Needed: 600,000 a year of a bumper that keeps walls off one rotor of a small flying toy. Datum: the motor's axis and the seat round it; "outward" points away from the craft's centre.

- Seat: level. A collar rises through it, 8.6 mm across, narrowing upward by 3° a side. It is cut flat 1.45 mm outward of the axis, and a 6.8 mm round cap higher up overhangs that flat.
- One 1.4 mm screw enters the seat from above, 5 mm outward.
- Rotor: 38 mm across; blades sweep 7.2 to 10.2 mm above the seat.
- Room: 35 mm outward.
- Load: the 37.5 g craft meets a wall at 1 m/s on this piece alone, 19 mJ. Nothing should touch the blades.
- The owner replaces it with a screwdriver, after pulling the rotor off its shaft.

The piece has to give and spring back, which suits acetal. It is injection moulded, parted through the middle of ring, struts and rail.

A 1.2 mm thick ring drops over the collar with 0.15 mm play, and the flats set its direction. Two struts, 1.9 x 1.5 mm, pass under the blades and rise to a rail of 29 mm radius that covers 103°. Corners of 1 mm radius ease the struts' roots.

With an estimated 0.7 N/mm, 19 mJ means 7.3 mm of travel and about 5 N. Whether the struts' roots stay below yield is to be tested. By that estimate the blades stay clear: a wall reaches them after 10.85 mm, and a strut pushed in line after about 8.5 mm.

That sets the rail's radius. At 24 mm the shorter struts would be stiffer, an estimated 1 N/mm, but 19 mJ would still take 6.1 mm, and a strut would strike the blades after about 3.5 mm. That covers 0.57 m/s at most, short of the 1 m/s asked. The 5 mm further out cost 0.06 g and end at 29.85 mm, within the 35 mm of room. Stiffer struts would cost weight too, and stop the craft harder.

The model, in build123d:

```python
"""Guard."""

import math
from build123d import *

SEAT_Z = 18.8
COLLAR_D = 8.6
COLLAR_OPEN = 1.4  # the collar is open beyond this, outward from the motor's axis
CAP_D = 6.8
BORE_DRAFT = 0.7
CLEAR_D = 1.6
GUARD_SCREW = 5  # outward from the motor's axis
MOTOR_Z = 22.7  # the can's front face
RING_D, RING_T = 10.9, 1.2
RING_PLAY = 0.15
LUG_D = 4.5
RAIL_R, RAIL_Z = 29, 10.3  # far enough out to keep the struts off the blades at 1 m/s
RAIL_W, RAIL_H = 1.7, 1.1
RAIL_ANGLE = 51.5
KNOB_D = 2.1
STRUT_ANGLE = 38.5
STRUT_W, STRUT_T = 1.9, 1.5  # the rail gives 1.4 mm a newton, and wall and struts stay off the blades up to about 6 N
STRUT_KNEE_R, STRUT_BEND = 25.1, 4.5
STRUT_TOP_R = 28.8
GUSSET = 1.1
ROOT_FILLET = 1  # between the struts and the ring and lug


def polar(r, angle, z=0):
    return (r * math.cos(math.radians(angle)), r * math.sin(math.radians(angle)), z)


def slope(degrees):
    return math.tan(math.radians(degrees))


def collar_outline(play):
    """Collar and cap from above, at the height of the guard's seat."""
    with BuildSketch() as outline:
        Circle(COLLAR_D / 2 + play)
        split(bisect_by=Plane.YZ.offset(COLLAR_OPEN + (MOTOR_Z - SEAT_Z) * slope(BORE_DRAFT) + play), keep=Keep.BOTTOM)
        Circle(CAP_D / 2 + play)
    return outline.sketch


def strut_path():
    """The middle line of a guard's strut, in the plane through the motor's axis."""
    with BuildLine(Plane.XZ) as path:
        FilletPolyline((COLLAR_D / 2 - 0.5, STRUT_T / 2), (STRUT_KNEE_R, STRUT_T / 2), (STRUT_TOP_R, RAIL_Z), radius=STRUT_BEND)
    return path.wire()


path = strut_path()
with BuildPart() as strut:
    with BuildSketch(Plane.YZ.offset(path.position_at(0).X)):
        with Locations((0, STRUT_T / 2)):
            RectangleRounded(STRUT_W, STRUT_T, 0.35)
    sweep(path=path)
    lean = path.tangent_at(1)
    with BuildSketch(Plane(path.position_at(1), x_dir=(0, 1, 0), z_dir=(lean.Z, 0, -lean.X))):  # gussets under the rail
        reach = STRUT_W / 2 + GUSSET - 0.05
        Rectangle(2 * reach, GUSSET + 0.4, align=(Align.CENTER, Align.MAX))
        with Locations((-reach, -GUSSET - 0.4), (reach, -GUSSET - 0.4)):
            Circle(GUSSET, mode=Mode.SUBTRACT)
    extrude(amount=0.3, both=True)
with BuildPart() as guard:
    with BuildSketch(Plane.XZ.rotated((0, 0, -RAIL_ANGLE))):
        with Locations((RAIL_R, RAIL_Z)):
            RectangleRounded(RAIL_W, RAIL_H, 0.42)
    revolve(revolution_arc=2 * RAIL_ANGLE)
    with Locations(*[Location(polar(RAIL_R, a, RAIL_Z), a) for a in (-RAIL_ANGLE, RAIL_ANGLE)]):
        Sphere(KNOB_D / 2)
    with Locations(Location((0, 0, 0), STRUT_ANGLE), Location((0, 0, 0), -STRUT_ANGLE)):
        add(strut.part)
    with BuildSketch():
        Circle(RING_D / 2)
        SlotCenterPoint((GUARD_SCREW - 1, 0), (GUARD_SCREW, 0), LUG_D)
        with Locations(Location((0, 0, 0), STRUT_ANGLE), Location((0, 0, 0), -STRUT_ANGLE)):
            Rectangle(GUARD_SCREW + LUG_D / 2, STRUT_W - 0.1, align=(Align.MIN, Align.CENTER))
        offset(amount=ROOT_FILLET)  # out and in again rounds the inside corners at the struts' roots
        offset(amount=-ROOT_FILLET)
    extrude(amount=RING_T)
    extrude(collar_outline(RING_PLAY), RING_T, mode=Mode.SUBTRACT)  # the collar's flats clock the guard
    with Locations((GUARD_SCREW, 0, RING_T)):
        Hole(CLEAR_D / 2)

result = guard.part
```
